- Holds a breaker or contactor on a 690 V busbar adapter, at an adjustable height. No earth is available.
- Devices clip on a top-hat profile to IEC 60715: 35 over the lips, 7.5 deep, lips 1 thick, 72 long.
- Datum: front of the carrier's two ribs, x from centre.
- Ribs: outer faces at x ±23.5, heads overhanging 1.2, undersides 4.4 behind the datum, groove floor 7 behind.
- Rib holes for a 3 × 8 screw: x ±20, pitch 5. Dimples halfway between them, in the outer faces: 2.3 behind, 0.7 deep.
- Steps of 3 mm or finer; a contactor (12 N) must not drop while the screw is out at a 5 mm step.
- Side modules, behind the higher settings only: fronts 9 behind the datum, x 27 to 36.
- Load: 13 N at 75 in front of the lips; in misuse 150 N.
- 40,000 a year.

Without an earth, a steel rail would be touchable bare metal, so this one is moulded in PA6-GF30 V0, and hat, claws and click fingers come out as one piece.

The misuse load tips the rail forward with 150 × 85 = 12,750 N·mm. Two legs therefore run 22 mm past the hat, putting the upper claws 52 mm from the leg ends. Each then pulls 122 N on 1 × 4.5 mm of rib head, 27 MPa.

Screw holes 7.5 mm apart, over rib holes at 5 mm, give steps of 2.5 mm. In each leg a finger 1.5 mm thick clicks into the dimples with a 0.45 mm nub and holds the rail while the screw is out. At every second step it rests between dimples and stays bent, a compromise.

Over the side modules, the end feet stand 0.4 mm clear and land under a push. Two slides reach through side windows to form the claws and fingers.

CAD program (CadQuery, mm):

```python
"""Rail. Heights run forward, along -y, from y = 0, which lies 24 behind the ribs' front; z runs up from the hat's middle."""

from math import radians, tan
import cadquery as cq

WIDTH = 72
MODULE = 9
HALF = WIDTH / 2 - MODULE
DRAFT, WALL, RIB, PLAY, EDGE_R = 0.6, 2, 1.6, 0.2, 0.8
BASE_H = 15
FLOOR_H, TOP_H, RIB_IN, RIB_OUT, GROOVE_X, GROOVE_H = BASE_H + WALL, 24, 17, 23.5, 22.3, 19.6
ROW_X = 20
HAT, HAT_DEPTH, HAT_LIP, HAT_NECK, RAIL_WALL = 35, 7.5, 1, 27, 2.5
TROUGH, LEG_H = HAT_NECK / 2 - RIB, TOP_H + RAIL_WALL
RAIL_FLOOR_H, FACE_H, CLAW_H = LEG_H + RAIL_WALL, LEG_H + HAT_DEPTH, GROOVE_H - PLAY
LEG_IN, LEG_END, CLAWS = 15.5, -39.5, ((-24, -19), (10.5, 15))
FINGER_WINDOW, FINGER_H, FINGER_T, NUB_Z, NUB, NUB_HALF = (-37.3, -26), (20.5, 22.9), 1.5, -35.5, 0.45, (0.4, 0.8)
RAIL_HOLES, LEG_HOLES, SEAT_D, SEAT_H = (4.5, -3), (-20.5, -28), 6, LEG_H - 1
PRONGS, PRONG, FORK_H, DISC_D, SEAM_X, SEAM_Z = (-8.5, 0), 4.2, 22.5, 18, (18, 25), (-7.5, 8.5)
SCREW_D = 3


def about(middle, half):
    return middle - half, middle + half


def wider(span, by):
    return span[0] - by, span[1] + by


def plan(height):
    """A workplane in (x, z) at a height."""
    return cq.Workplane("XZ", origin=(0, -height, 0))


def pad(xs, zs, start, end, ends_at=None):
    """A rectangular pad or pocket from height start to height end, narrowing by the draft, or to the span ends_at."""
    wide, deep = abs(xs[1] - xs[0]), abs(end - start)
    lean = deep * tan(radians(DRAFT))
    low, high = (z - zs[0] for z in ends_at or wider(zs, -lean))
    base = cq.Plane(origin=(sum(xs) / 2, -start, zs[0]), xDir=(-1 if end > start else 1, 0, 0), normal=(0, 0, 1))
    return cq.Workplane(base).wedge(wide, deep, zs[1] - zs[0], lean, low, wide - lean, high, centered=(True, False, False))


def rounds(centres, d, start, end):
    """Pins or holes at (x, z), from height start to height end."""
    return plan(start).pushPoints(centres).circle(d / 2).extrude(end - start)


def leg_window(s, zs):
    """A window through the wall of a rail's leg."""
    middle = (s * (RIB_OUT + HALF) / 2, -(CLAW_H + TOP_H) / 2, sum(zs) / 2)
    return cq.Workplane("XY", origin=middle).box(HALF - RIB_OUT, TOP_H - CLAW_H, zs[1] - zs[0])


neck, under = HAT_NECK / 2, FACE_H - HAT_LIP
half = [(LEG_H, neck - 0.07), (under, neck), (under, HAT / 2), (FACE_H, HAT / 2), (FACE_H, TROUGH + 0.1), (RAIL_FLOOR_H, TROUGH)]
profile = half + [(h, -z) for h, z in half[::-1]]
rail = (
    cq.Workplane("YZ", origin=(-WIDTH / 2, 0, 0))
    .polyline([(-h, z) for h, z in profile])
    .close()
    .extrude(WIDTH)
    .intersect(pad(about(0, WIDTH / 2), about(0, HAT), LEG_H, FACE_H))
)
rail = rail.faces("<Z or >Z").edges("not |X").fillet(EDGE_R)
rail = rail.cut(rounds([(0, 0)], DISC_D, RAIL_FLOOR_H, RAIL_FLOOR_H - 0.5))
for x in (-RIB_IN, 0, RIB_IN):  # lining-up marks on the far lip
    rail = rail.cut(pad(about(x, 0.4), (TROUGH, HAT), FACE_H, FACE_H - PLAY))

for s in (-1, 1):
    seats, leg_seats = ([(s * ROW_X, z) for z in zs] for zs in (RAIL_HOLES, LEG_HOLES))
    # leg: a plate on the rib, and a wall whose claws hook under the rib's head
    rail = rail.union(pad((s * LEG_IN, s * HALF), (LEG_END, HAT / 2), LEG_H, TOP_H))
    corner = (s * LEG_IN, -(LEG_H + TOP_H) / 2, LEG_END)
    rail = rail.edges(cq.selectors.NearestToPointSelector(corner)).fillet(2 * EDGE_R)
    rail = rail.union(pad((s * (RIB_OUT + PLAY), s * (HALF - 0.05)), wider((LEG_END, HAT / 2), -0.05), TOP_H, FLOOR_H + PLAY))
    rail = rail.cut(pad((s * (LEG_IN - 1), s * (RIB_OUT + PLAY)), about(0, CLAWS[1][0] - 0.5), TOP_H, LEG_H))
    for seat in seats:
        rail = rail.union(rounds([seat], SEAT_D + 2, LEG_H, TOP_H))
    for zs in CLAWS:
        rail = rail.union(pad((s * (GROOVE_X + PLAY), s * (HALF - 1)), zs, CLAW_H, FLOOR_H + PLAY))
    for zs in (*CLAWS, FINGER_WINDOW):
        rail = rail.cut(leg_window(s, zs))
    # spring finger, whose steep nub clicks into the rib's dimples and holds a contactor's weight
    x, root, (crest, tip) = RIB_OUT + PLAY, FINGER_WINDOW[1], (about(NUB_Z, h) for h in NUB_HALF)
    finger = [(x, root), (x + FINGER_T, root), (x + FINGER_T, tip[0]), (x, tip[0]), (RIB_OUT - NUB, crest[0]),
              (RIB_OUT - NUB, crest[1]), (x, tip[1])]
    rail = rail.union(plan(FINGER_H[0]).polyline([(s * u, z) for u, z in finger]).close().extrude(FINGER_H[1] - FINGER_H[0]))
    # screw holes, and the seam round them
    rail = rail.cut(rounds(seats + leg_seats, SEAT_D, RAIL_FLOOR_H, SEAT_H))
    rail = rail.cut(rounds(seats + leg_seats, SCREW_D + 0.3, LEG_H, TOP_H))
    (x0, x1), (z0, z1), inset = wider(SEAM_X, 0.5), wider(SEAM_Z, 0.5), 1.2
    seam = [(x0, -TROUGH), (x0 + 1, -TROUGH), (x0 + 1, z0), (x1, z0), (x1, z1), (x0 + 1, z1), (x0 + 1, TROUGH), (x0, TROUGH),
            (x0, z1 - inset), (x1 - inset, z1 - inset), (x1 - inset, z0 + inset), (x0, z0 + inset)]
    rail = rail.cut(plan(RAIL_FLOOR_H).polyline([(s * u, z) for u, z in seam]).close().extrude(-1))
    # forked foot, which the side module backs up under a push
    xs = (s * (WIDTH / 2 - WALL), s * WIDTH / 2)
    rail = rail.union(pad(xs, wider(PRONGS, PRONG / 2 + 0.5), LEG_H, BASE_H + 2 * PLAY, ends_at=wider(PRONGS, PRONG / 2 - 1)))
    rail = rail.cut(pad((s * HALF + s, s * WIDTH), wider(PRONGS, -PRONG / 2), BASE_H, FORK_H))

result = rail
```
